- Hangs a tilting camera under a drone's nose. One per drone, 60,000 a year.
- Datum: tilt axis; x across, y rearward, z up.
- Body wall behind: y = 12.8 at z = 14.2, leaning 1°. Screws, 1.7 mm, at x = ±8, z = 10. Lead window 6.0 x 7.6 at x = -13.3, z = 4. Nose underside at z = 14.2.
- Camera: 26.6 wide, radius 9.5; trunnions 6.6 in diameter, out to x = ±15. Leads leave through the -x trunnion.
- Motor output on +x: 3.0 shaft with flats 2.0 apart, from x = 15 to 19.6. It must not turn here; its clutch slips at 20 mN m.
- Camera lugs, 4 wide, reaching 10.5 from the axis: level, one needs a stop with its top at z = 5.2; looking down, the other needs one with its underside at z = 3.6.
- Two caps close the bearings in front of y = 0: 1.4 mm screws at x = ±16.15, z = 5; 1.6 dowels at z = -5.6.

The camera has trunnions on both sides and drops in from the front, so each bearing is split at y = 0. This part is the rear half of both, joined by a plate on the body wall.

It is moulded in ABS, drawn along y. The half bearings, screw pilots, dowel holes and pockets all open forward or backward, so no slide is needed.

Struts 4.1 mm wide carry the cheeks beside the camera, 0.3 mm clear of it, and are pocketed from behind to avoid sink marks. With that pocket alone the +x strut would be solid below it, behind the slot for the motor's shaft, 4.1 mm thick and 5.8 mm high, and would sink. So it has a second pocket from behind, x = 14.6 to 16.5 and z = -0.4 to 3.1, in to y = 9.0, which stops 1.1 mm short of the slot. The 1.2 mm plate between the struts takes the two screws and is cut away before the lead window.

The seats are 6.8 mm, for 0.2 mm of play. On +x a slot 2.06 mm wide grips the flats, so the motor turns the camera and not its shaft. On -x the cheek is hollow, and an open channel 3.1 mm high in the strut takes the leads back to the window. They are laid in, not threaded.

One rib, from z = 3.6 to 5.2, serves as both stops: one lug lands on top, the other comes up below.

The model, in FreeCAD:

```python
"""Camera bracket, built about the tilt axis. TILT_Y, TILT_Z, CHIN_Z, BELLY_FRONT and the heights in BRACKET_SCREW and LEAD_HOLE count from the drone's own origin, on the floor under its middle."""

import math
import FreeCAD as App
import Part
from FreeCAD import Vector

WALL, THIN = 1.1, 1.0
DRAFT, FINE_DRAFT = 1.0, 0.6
CLEAR_D = 1.9
SMALL_PILOT_D = 1.1
TILT_Y, TILT_Z = -75.0, 36.5
CHIN_Z = 50.7
BELLY_FRONT = -62.2
TRUNNION_D = 6.6
TRUNNION_END = 15.0
OUTPUT_FLAT = 1.0
CHEEK_X, CHEEK_STEPS = 13.6, ((9.0, 18.7), (7.0, 20.0), (5.3, 21.2))  # radius, outer face
CHEEK_SCREW = (16.15, 5.0)
TILT_STOP, STOP_RIB_Z, STOP_RIB_Y = (4.0, 10.5, 1.6), (3.6, 5.2), 9.3  # width, reach and thickness of the camera's lugs
CHEEK_DOWEL = (16.15, -5.6, 1.6)
STRUT = [(0.0, 9.0), (4.5, 10.0), (6.0, 14.0), (14.0, 13.85), (14.0, -1.2), (0.0, -6.0)]
STRUT_X, STRUT_POCKET, BRACKET_T, BRACKET_SCREW = 17.7, (7.4, 4.2, 12.4), 1.2, (8.0, 46.5)  # the pocket's floor, foot and top
SHAFT_POCKET = (9.0, -0.4, 3.1)  # the +x strut's second pocket, behind the slot for the motor's shaft: floor, foot and top
LEAD_HOLE, LEAD_CHANNEL = (-13.3, 40.5, 6.0, 7.6), (-0.3, 2.8)  # the hole passes the tilt plug and the ribbon's end; the channel's floor and roof
SIDES = (1, -1)


def tan(a):
    return math.tan(math.radians(a))


def poly(points):
    """A flat outline."""
    points = [Vector(*p) for p in points]
    return Part.Face(Part.makePolygon(points + points[:1]))


def pad(x0, x1, z0, z1, start, end, draft=0):
    """A rectangle in x and z extruded from one y to another, narrowing by its draft."""
    inset = abs(end - start) * tan(draft)
    near = (x0, x1, z0, z1)
    far = (x0 + inset, x1 - inset, z0 + inset, z1 - inset)
    if start > end:
        start, end, near, far = end, start, far, near
    return Part.makeWedge(near[0], start, near[2], far[2], far[0],
                          near[1], end, near[3], far[3], far[1])


def post(at, d, start, end):
    """A round hole of diameter d at (x, z), from one y to another."""
    return Part.makeCylinder(d / 2, end - start, Vector(at[0], start, at[1]), Vector(0, 1, 0))


def axle(radius, end):
    """A cylinder on the tilt axis, reaching as far to both sides."""
    return Part.makeCylinder(radius, 2 * end, Vector(-end, 0, 0), Vector(1, 0, 0))


def slab(face):
    """The room between the cheek's inner face and an outer face, both with their draft."""
    lean = tan(FINE_DRAFT)
    y0, y1 = -1, 20
    outline = poly([(CHEEK_X - y0 * lean, y0, -20), (face - y0 * lean, y0, -20),
                    (face - y1 * lean, y1, -20), (CHEEK_X - y1 * lean, y1, -20)])
    return outline.extrude(Vector(0, 0, 40))


def cheek():
    """Half of the stepped drum on the +x side, behind the axis."""
    steps = []
    for radius, face in CHEEK_STEPS:
        profile = [(0, 10), (radius, 10), (radius, face - 0.6), (radius - 0.7, face + 0.1), (0, face + 0.1)]
        drum = poly([(x, 0, -r) for r, x in profile]).revolve(Vector(0, 0, 0), Vector(1, 0, 0), 180)
        steps.append(drum.common(slab(face)))
    return steps


def cheek_pockets(side):
    """Its hollow, between the screw boss and the dowel. On the +x side a slot holds the two flats of the gearmotor's output; on the other the leads turn in it."""
    low, high = CHEEK_DOWEL[1] + 1.8, CHEEK_SCREW[1] - 2.2
    outer, middle, boss = CHEEK_STEPS
    flat = OUTPUT_FLAT + 0.03
    if side > 0:
        slots = ((-flat, flat, outer), (-flat, flat, boss), (low, -flat - WALL, outer))
    else:
        slots = ((low, high, outer), (low, high, middle))
    pockets = []
    for z0, z1, (radius, face) in slots:
        x0, x1 = sorted((side * (CHEEK_X + WALL), side * (face - WALL)))
        pockets.append(pad(x0, x1, z0, z1, -0.1, 10, FINE_DRAFT).common(axle(radius - WALL, 30)))
    return pockets


def trunnion_seats():
    return axle(TRUNNION_D / 2 + 0.1, TRUNNION_END + 0.2)


def lead_channel():
    """Along the inner face of the strut, open to the side: the camera's leads are laid into it."""
    return pad(WALL - STRUT_X - 0.1, 1 - CHEEK_X, *LEAD_CHANNEL, -1, BELLY_FRONT - TILT_Y + 1, FINE_DRAFT)


wall_y, (x, z, width, height) = BELLY_FRONT - TILT_Y, LEAD_HOLE
# everything behind the leaning front of the belly
back_low, back_high = [wall_y - (h - (CHIN_Z - TILT_Z)) * tan(DRAFT) for h in (-30, 30)]
back = poly([(-30, back_low, -30), (-30, 30, -30), (-30, 30, 30), (-30, back_high, 30)]).extrude(Vector(60, 0, 0))

strut = poly([(10, y, h) for y, h in STRUT]).extrude(Vector(10, 0, 0)).common(slab(STRUT_X))
half = strut.fuse(cheek()).removeSplitter()
half = half.cut([
    post(CHEEK_SCREW, SMALL_PILOT_D, 0, 5),
    post(CHEEK_DOWEL[:2], CHEEK_DOWEL[2] + 0.15, 0, 2.4),
    pad(CHEEK_X + THIN, STRUT_X - WALL - 0.1, *STRUT_POCKET[1:], wall_y + 1, STRUT_POCKET[0], FINE_DRAFT),
])

# the plate, cut away before the window in the shell
window = pad(-CHEEK_X - 1, x + width / 2, -5, z + height / 2 - TILT_Z, 0, wall_y + 2)
plate = pad(-CHEEK_X - 0.5, CHEEK_X + 0.5, STRUT[4][1] + 0.4, STRUT[3][1] - 0.1, wall_y - BRACKET_T, wall_y + 1).cut(window)
stop_rib = pad(-TILT_STOP[0], TILT_STOP[0], *STOP_RIB_Z, wall_y - BRACKET_T + 0.3, STOP_RIB_Y, FINE_DRAFT)
bracket = half.fuse([half.mirror(Vector(0, 0, 0), Vector(1, 0, 0)), plate, stop_rib]).removeSplitter()
bracket = bracket.cut(back)

# the +x strut has no lead channel, so a second pocket keeps it from sinking
bracket = bracket.cut(pad(CHEEK_X + THIN, STRUT_X - WALL - 0.1, *SHAFT_POCKET[1:], wall_y + 1, SHAFT_POCKET[0], FINE_DRAFT))
bracket = bracket.cut([trunnion_seats(), lead_channel()] + [pocket for side in SIDES for pocket in cheek_pockets(side)])
bracket = bracket.cut([post((side * BRACKET_SCREW[0], BRACKET_SCREW[1] - TILT_Z), CLEAR_D, 0, 20) for side in SIDES])

result = bracket.removeSplitter()
Part.show(result)
```
